- The fixed axle on which one trailing suspension arm of a tracked carrier swings, by about 24° in all.
- Datum: outer face of the carrier's side frame.
- Inward: 8.5 mm of plate with a hole for M16, then a steel block 20 mm thick, tapped M16 × 2. Fitted from outside with a spanner.
- Outward: the arm turns on two flanged bronze bushes with 25 mm bores. Their outer flange faces lie 11.5 and 68.5 mm from the datum, and their mouths have a 1 mm lead-in. The arm needs a few tenths of end play.
- An M12 screw with a thick washer closes the outer end.
- Worst load: 460 N m of bending where the arm begins, when half the laden robot stands on the wheel and slides sideways; 170 N m without sliding. Sliding the other way bends it back, with about 185 N m.
- Mud, water, greased bushes. 600 a year.

A cantilever pin is worst off at its root, so I start there. 460 N m on a 25 mm journal makes 460,000 × 32 / (π × 25³) = 300 MPa, under the yield of drawn C45. As the load reverses, the root gets a 1 mm fillet, the most that the bushes' lead-in clears.

The pin is turned at both ends from 36 mm hexagon bar. What is left of the hexagon, 11.5 long, is the spacer to the arm, the spanner's grip and a broad foot on the frame, which keeps the pull on the M16 thread down. The threaded end is 28 long and uses nearly all of the block.

The journal is 57.4 long for 57 of bushes, so the washer clamps on the pin and leaves the arm 0.4 mm of play. The M12 thread is 22 deep and ends well short of the root. Zinc covers the pin except the journal.

The model, in FreeCAD:

```python
"""Pivot pin, along Z, which points outward. z is counted from the carrier's middle plane: the side frame's outer face, the brief's datum, is at z = 246 (FRAME_Y)."""

import math

import FreeCAD as App
import Part
from FreeCAD import Vector

TUB_HALF = 240
FRAME_T = 6
FRAME_Y = TUB_HALF + FRAME_T
BOSS_Y = 260
BOSS_L = 52
PIVOT_D, PIVOT_FILLET, PIVOT_FLOAT, PIVOT_TAP = 25, 1, 0.4, 22
BUSH_FLANGE = 2.5


def stepped(start, steps, lead=0.5):
    """The (radius, z) outline of a run of diameters and lengths, with a lead-in on each outer corner. A third number sets that step's lead-in."""
    points, z = [], start
    for k, (d, length, *own) in enumerate(steps):
        before, after = steps[k - 1][0] if k else 0, steps[k + 1][0] if k + 1 < len(steps) else 0
        c = own[0] if own else lead
        points += [(d / 2 - c, z), (d / 2, z + c)] if c and before < d - 2.5 * c else [(d / 2, z)]
        z += length
        points += [(d / 2, z - c), (d / 2 - c, z)] if c and after < d - 2.5 * c else [(d / 2, z)]
    return points


def half_section(outside):
    """The face that is revolved about Z for a round piece."""
    outline = [*outside, (0, outside[-1][1]), (0, outside[0][1]), outside[0]]
    return Part.Face(Part.makePolygon([Vector(r, 0, z) for r, z in outline]))


STUB = 28
PIVOT_ROOT = BOSS_Y - BUSH_FLANGE
PIVOT_END = BOSS_Y + BOSS_L + BUSH_FLANGE + PIVOT_FLOAT


def hexagon(flats, length):
    """A step that is left as hexagon bar, with its corners broken."""
    return (flats * 1.155, length, min(flats * 0.09, length / 3))


HEX_BAR = {"pivot pin": 36, "damper pin": 19, "road axle": 27, "roller axle": 27, "idler axle": 24, "standoff": 17, "low standoff": 19}
PIVOT_PIN = stepped(FRAME_Y - STUB, [(16, STUB, 1.2), hexagon(HEX_BAR["pivot pin"], PIVOT_ROOT - FRAME_Y), (PIVOT_D - 0.05, PIVOT_END - PIVOT_ROOT)])


def make_from_hexagon(outline, flats):
    pin = half_section(outline).revolve(Vector(0, 0, 0), Vector(0, 0, 1), 360)
    bottom, top = outline[0][1], outline[-1][1]
    r = flats / 2 / math.cos(math.radians(30))
    corners = [Vector(r * math.cos(math.radians(60 * i)), r * math.sin(math.radians(60 * i)), bottom) for i in range(6)]
    bar = Part.Face(Part.makePolygon(corners + [corners[0]])).extrude(Vector(0, 0, top - bottom))
    return pin.common(bar).removeSplitter()


pin = make_from_hexagon(PIVOT_PIN, HEX_BAR["pivot pin"])
root_circles = [e for e in pin.Edges if isinstance(e.Curve, Part.Circle) and abs(e.CenterOfMass.z - PIVOT_ROOT) < 0.01]
pin = pin.makeFillet(PIVOT_FILLET, [min(root_circles, key=lambda e: e.Curve.Radius)])
pin = pin.cut(Part.makeCylinder(12 / 2, PIVOT_TAP + 4, Vector(0, 0, PIVOT_END - PIVOT_TAP - 4)))

result = pin
Part.show(result)
```
